- The job: a cockpit-like cover over the middle of a toy quadcopter, which hides the deck's openings and lets out 0.8 W from the circuit board below.
- Datum: flat deck z 0, aircraft centre, X toward the nose; mm.
- Deck: two round sockets, 3.4 across and 0.6 deep, at x -16 and 23 on the centre line. A 1.4 mm tapping screw comes up through each and ends at z 3.6.
- Openings to hide: x -12 to -3, 7 wide; x 3 to 17, 20 wide.
- Keep clear of four propeller guards with bores of radius 37 about (±43.2, ±43.2), and of a switch knob at x -27.5 that fingers must reach.
- Packing allows 25 above the deck.
- Upside down, the aircraft (78 g) lands on this cover from 1 m.
- Needed: 100,000 a year.

This is the piece people look at, so I mould it in ABS for a clean surface, with a 1 mm wall. It is up to 32 mm wide and 15 mm high, and narrows toward the nose so that it stays outside the propeller bores. The rear dome ends at x -23.4, ahead of the switch.

All sides lean inward from the rim; only the flat tips of the two domes, 1.8 mm high at the rear and 0.6 mm at the nose, stand upright. The mould therefore parts at the rim and opens straight, with no line across the visible skin. Two 3.2 mm bosses inside end in spigots for the deck's sockets, so the canopy locates itself and the screws stay hidden. Each screw enters its boss by about 4 mm, tip included. Left solid above the pilot holes, which end at z 4.6, the bosses would be about 3.4 mm thick where they meet the 1 mm skin, and would leave sink marks on it. Longer pilot holes are no cure: the rear one would need a core pin 1.1 mm thick and 11 mm long, which the melt would bend. Each boss has instead a blind round recess from outside, 1.3 to 1.4 mm wide at the skin and 1.2 mm at its floor at z 5.6. That leaves about 1 mm of wall round the recess and 1 mm between it and the pilot hole. The pins that form the recesses are at most 7 mm long and draw straight out with the cavity; the recesses show as two small round holes on the centre line.

Three slots, 7 mm long and about 1.5 mm wide, pass through the top for the warm air. They taper along the mould's draw, so the cavity forms them without a slide. The landing on its crown still has to be drop tested.

CAD program (FreeCAD, mm):

```python
"""Canopy."""

import math
import FreeCAD as App
import Part
from FreeCAD import Vector

DRAFT = 1.0
FINE_DRAFT = 0.6
LEAD_IN = 0.3
PILOT_D = 1.1
PILOT_DEPTH = 4.6
BOSS_D = 3.2
RECESS_D = 1.2
SOCKET_DEPTH = 0.6
CANOPY_ROWS = [(-23.5, 16, 15, 2.3), (-5, 16, 15, 2.3), (1, 16, 14.8, 2.2), (11, 14.3, 13.2, 2.1), (20, 10.8, 10.4, 2), (29, 6.8, 7, 2), (39, 4.7, 5, 2)]
CANOPY_ENDS, CANOPY_WALL, CANOPY_SCREW_YS = (18.5, 6), 1.0, (-16.0, 23.0)
VENT_Y, VENT_L, VENT_W, VENT_PITCH = -7.0, 7.0, 1.3, 3.2


def lean(height, angle=DRAFT):
    return abs(height) * math.tan(math.radians(angle))


def turned(*profile):
    """A solid of revolution about Z through the points (radius, z)."""
    points = [Vector(r, 0, z) for r, z in profile]
    face = Part.Face(Part.makePolygon(points + points[:1]))
    return face.revolve(Vector(0, 0, 0), Vector(0, 0, 1), 360)


def post(d, root, tip, draft=DRAFT):
    """A drafted boss or core pin from z = root to z = tip, d across at its tip."""
    return turned((0, root), (d / 2 + lean(tip - root, draft), root), (d / 2, tip), (0, tip))


def peg(d, root, tip):
    """A straight peg with a lead-in at its tip."""
    back = math.copysign(LEAD_IN, tip - root)
    return turned((0, root), (d / 2, root), (d / 2, tip - back), (d / 2 - LEAD_IN / 2, tip), (0, tip))


def seat(d, mouth, floor):
    """A straight hole with a lead-in at its mouth."""
    return turned((0, mouth), (d / 2 + LEAD_IN / 2, mouth), (d / 2, mouth + math.copysign(LEAD_IN, floor - mouth)), (d / 2, floor), (0, floor))


def pad(width, length, root, tip, draft=DRAFT):
    """A drafted rib or pocket from z = root to z = tip, width x length at its tip."""
    wires = []
    for z, grow in ((root, lean(tip - root, draft)), (tip, 0)):
        x, y = width / 2 + grow, length / 2 + grow
        wires.append(Part.makePolygon([Vector(-x, -y, z), Vector(x, -y, z), Vector(x, y, z), Vector(-x, y, z), Vector(-x, -y, z)]))
    return Part.makeLoft(wires, True, True)


def spline(points, ways):
    """A cubic spline through the points at parameters 0, 1, 2..., with the given derivatives at its ends."""
    last = len(points) - 1
    second = points[0] + ways[0] * (1 / 3)
    second_last = points[-1] - ways[1] * (1 / 3)
    # The inner poles come from a tridiagonal system
    diagonal = [3.5] + [4.0] * (last - 3) + [3.5]
    inner = [p * 6 for p in points[1:-1]]
    inner[0] = inner[0] - second * 1.5
    inner[-1] = inner[-1] - second_last * 1.5
    for k in range(1, len(inner)):
        f = 1 / diagonal[k - 1]
        diagonal[k] -= f
        inner[k] = inner[k] - inner[k - 1] * f
    inner[-1] = inner[-1] * (1 / diagonal[-1])
    for k in range(len(inner) - 2, -1, -1):
        inner[k] = (inner[k] - inner[k + 1]) * (1 / diagonal[k])
    poles = [points[0], second] + inner + [second_last, points[-1]]
    curve = Part.BSplineCurve()
    curve.buildFromPolesMultsKnots(poles, [4] + [1] * (last - 1) + [4], [float(k) for k in range(last + 1)], False, 3)
    return curve


def arch(x, half, base, top, fullness, slope):
    """One section of the canopy across X: a flat base under a superellipse whose sides lean in by the slope."""
    high = top - base
    inward = min(slope * high, 0.6 * half)
    turns = [k * math.pi / 400 for k in range(401)]
    rise = [abs(math.sin(t)) ** (2 / fullness) if 0 < k < 400 else 0 for k, t in enumerate(turns)]
    fine = [Vector(x, (half - inward * r) * math.copysign(abs(math.cos(t)) ** (2 / fullness), math.cos(t)), base + high * r) for t, r in zip(turns, rise)]
    run = [0.0]
    for a, b in zip(fine, fine[1:]):
        run.append(run[-1] + (b - a).Length)
    points = [fine[0]]
    for k in range(1, 12):
        s = run[-1] * k / 12
        i = max(j for j, r in enumerate(run) if r <= s)
        points.append(fine[i] + (fine[i + 1] - fine[i]) * ((s - run[i]) / (run[i + 1] - run[i])))
    points.append(fine[-1])
    ways = [Vector(0, -inward, way * high).normalize() * (run[-1] / 12) for way in (1, -1)]
    return Part.Wire([spline(points, ways).toShape(), Part.LineSegment(points[-1], points[0]).toShape()])


def even(rows, count=30):
    """Rows at even steps, on curves that pass through the given ones without overshoot."""
    steps = [math.hypot(b[0] - a[0], max(abs(b[1] - a[1]), abs(b[2] - a[2]))) for a, b in zip(rows, rows[1:])]
    rates = [[(v - u) / h for u, v in zip(a, b)] for a, b, h in zip(rows, rows[1:], steps)]
    slopes = [rates[0], *([2 * p * q / (p + q) if p * q > 0 else 0 for p, q in zip(a, b)] for a, b in zip(rates, rates[1:])), rates[-1]]
    out = []
    for i in range(count):
        s, k = i * sum(steps) / (count - 1), 0
        while k < len(steps) - 1 and s > steps[k]:
            s, k = s - steps[k], k + 1
        t, h = s / steps[k], steps[k]
        out.append([(1 + 2 * t) * (1 - t) ** 2 * a + t * (1 - t) ** 2 * h * p + t * t * (3 - 2 * t) * b + t * t * (t - 1) * h * q for a, b, p, q in zip(rows[k], rows[k + 1], slopes[k], slopes[k + 1])])
    return out


def canopy_body(wall):
    """The canopy's skin along X with domed ends; with a wall, the room inside it, which runs out below the rim."""
    near = lambda rows, k: (rows[max(k - 1, 0)], rows[min(k + 1, len(rows) - 1)])
    steep = lambda a, b, i: math.hypot(1, (b[i] - a[i]) / (b[0] - a[0]))
    rows = [(r[0], *(r[i] - wall * steep(*near(CANOPY_ROWS, k), i) for i in (1, 2)), r[3]) for k, r in enumerate(CANOPY_ROWS)]
    dome = lambda r, way, depth: [(r[0] + way * (wall + (depth - wall) * (1 - math.sqrt(1 - f * f))), r[1] * f, r[2] * f, r[3]) for f in (0.12, 0.3, 0.5, 0.7, 0.87, 0.97)]
    rows = even(dome(rows[0], 1, CANOPY_ENDS[0]) + rows[1:-1] + dome(rows[-1], -1, CANOPY_ENDS[1])[::-1])
    wires = [arch(x, half, -0.3 * bool(wall), high, n, lean(1, 2) * min(steep(*near(rows, k), 1), 4)) for k, (x, half, high, n) in enumerate(rows)]
    return Part.makeLoft(wires, True, False, False, 8)


def canopy_bosses():
    boss = post(BOSS_D, 20, 0.2, FINE_DRAFT).fuse(peg(BOSS_D, 0.2, -SOCKET_DEPTH))
    boss = boss.cut(seat(PILOT_D, -SOCKET_DEPTH, PILOT_DEPTH))
    return [boss.translated(Vector(y, 0, 0)) for y in CANOPY_SCREW_YS]


def canopy_vents():
    vent = pad(VENT_L, VENT_W, 20, 11, 2)
    return [vent.translated(Vector(VENT_Y, k * VENT_PITCH, 0)) for k in (-1, 0, 1)]


def make_canopy():
    """Drawn along X, with its rim on z = 0"""
    canopy = canopy_body(0).cut(canopy_body(CANOPY_WALL))
    room = canopy_body(CANOPY_WALL / 2).fuse(Part.makeBox(100, 10, 2, Vector(-50, -5, -1)))
    for boss in canopy_bosses():
        canopy = canopy.fuse(boss.common(room))
    for vent in canopy_vents():
        canopy = canopy.cut(vent)
    # Blind recesses from outside, which keep the bosses from sinking the skin
    recess = post(RECESS_D, 20, PILOT_DEPTH + CANOPY_WALL)
    for y in CANOPY_SCREW_YS:
        canopy = canopy.cut(recess.translated(Vector(y, 0, 0)))
    return canopy


result = make_canopy()
Part.show(result)
```
